Background: the rear wall of a robot cell is wire mesh clamped under strips 64 mm wide. Two identical level members carry it between the corner posts.

What the member must do:
- Fill the 2,320 mm between the posts, flush with their rear faces.
- Fix into each post's upright T-slot, 60 mm in from the rear face. The posts have access holes 40 mm above and below the member's middle.
- Take M6 guard screws on its rear face at mid height. At the upper position it takes them 40 mm above and below instead, where two mesh panels meet.
- Hold an upright 960 mm from the left post. Its two M8 connectors lie 20 and 60 mm from the rear face, and must be tightened through this member.
- Bend less than 3 mm when a person leans on it with 500 N.

Quantity: 24 a year.

The three screw lines, 40 mm apart, call for a 120 mm high face with three T-slots. Two 64 mm strips then fit one above the other with 16 mm between them. The piece is stock 80 x 120 mm profile in 6063-T6, sawn to 2,320 mm, and it serves both heights.

A leaning person loads it across the 80 mm depth. Counting only the outer skins, I = 1.3 x 10⁶ mm⁴, and the middle moves 500 x 2,320³ / (48 x 70,000 x 1.3 x 10⁶) = 1.4 mm.

At each end, the two cores that lie 60 mm from the rear face are tapped M8, 27 mm deep. They meet the post's slot and its access holes.

Two 7 mm holes run through the full height, 960 mm from the left end. A key passes through them to the upright's connectors.

The part in build123d (millimetres):

```python
"""Rear rail. Seen from the cell's front, z runs along it from its left end; x runs from mid depth toward the front, so the rear face
is at x = -40; y runs down from mid height."""

from functools import cache
from build123d import *

X, Y, Z = Vector(1, 0, 0), Vector(0, 1, 0), Vector(0, 0, 1)
BOTH = (-1, 1)


def grid(first, second):
    return [(a, b) for a in first for b in second]


def mirrored(*values):
    return sorted({side * v for v in values for side in BOTH})


def row(count, pitch):
    return [(k - (count - 1) / 2) * pitch for k in range(count)]


TAP_DRILL = {3: 2.5, 4: 3.3, 5: 4.2, 6: 5.0, 8: 6.8, 10: 8.5, 16: 14.5}
WIDTH = 2560
CELL, POST, RAIL_W = 40, 120, 80
SLOT_W, SLOT_LIP, SLOT_ROOM, SLOT_DEPTH, SLOT_WEB = 8.4, 4, 18, 12, 2.5
SPAN_X = WIDTH - 2 * POST
MULLION_X = 1080  # the infeed opening lies to its left; the line's conveyor closes it with its own tunnel guard
ACCESS_D, CONNECTOR_THREAD = 7, 27  # M8 button heads in the slots, tightened through the profile


def rod(d, points, way, length, mode=Mode.ADD):
    with Locations(*[Plane(p, z_dir=way) for p in points]):
        Cylinder(d / 2, length, align=(Align.CENTER, Align.CENTER, Align.MIN), mode=mode)


def drill(d, points, way, depth):
    rod(d, points, way, depth, Mode.SUBTRACT)


def at_x(x, points):
    return [Vector(x, y, z) for y, z in points]


def at_y(y, points):
    return [Vector(x, y, z) for x, z in points]


def at_z(z, points):
    return [Vector(x, y, z) for x, y in points]


@cache
def profile_section(w, h):
    """T-slots on the grid, an M8 core behind each, and voids between the webs."""
    mouth, room, floor, boss = SLOT_W / 2, SLOT_ROOM / 2, SLOT_ROOM / 4, 7.5
    slot = [(mouth + 0.6, 0), (mouth, 0.6), (mouth, SLOT_LIP), (room, SLOT_LIP), (room, SLOT_DEPTH - floor), (floor, SLOT_DEPTH)]
    web = [(room + SLOT_WEB, 0), (room + SLOT_WEB, CELL / 2 - room - SLOT_WEB), (boss, CELL / 2 - boss), (boss, CELL / 2 + boss)]
    xs, ys = row(w // CELL, CELL), row(h // CELL, CELL)
    mouths = [Rot(Z=turn) * Pos(u, -depth / 2) for turn, us, depth in ((0, xs, h), (90, ys, w), (180, xs, h), (270, ys, w)) for u in us]
    with BuildSketch() as section:
        RectangleRounded(w, h, 4)
        Rectangle(w - 2 * SLOT_LIP, h - 2 * SLOT_LIP, mode=Mode.SUBTRACT)
        with Locations(*mouths):
            Polygon(*web, *[(-u, v) for u, v in web[::-1]], align=None)
            Polygon(*slot, *[(-u, v) for u, v in slot[::-1]], align=None, mode=Mode.SUBTRACT)
        with Locations(*[(x, y) for x, y in grid(xs, ys) if abs(x) == xs[-1] or abs(y) == ys[-1]]):
            Circle(TAP_DRILL[8] / 2, mode=Mode.SUBTRACT)
    return section.sketch


RAIL_CORES = grid([CELL / 2], mirrored(CELL))
w = RAIL_W
h = POST
length = SPAN_X
start = RAIL_CORES
end = RAIL_CORES
across_x = ()
across_y = grid(mirrored(CELL / 2), [MULLION_X - POST])

with BuildPart() as bar:
    extrude(profile_section(w, h), length)
    if start:
        drill(8, at_z(0, start), Z, CONNECTOR_THREAD)
    if end:
        drill(8, at_z(length, end), -Z, CONNECTOR_THREAD)
    if across_x:
        drill(ACCESS_D, at_x(-w / 2, across_x), X, w)
    if across_y:
        drill(ACCESS_D, at_y(-h / 2, across_y), Y, h)

result = bar.part
```
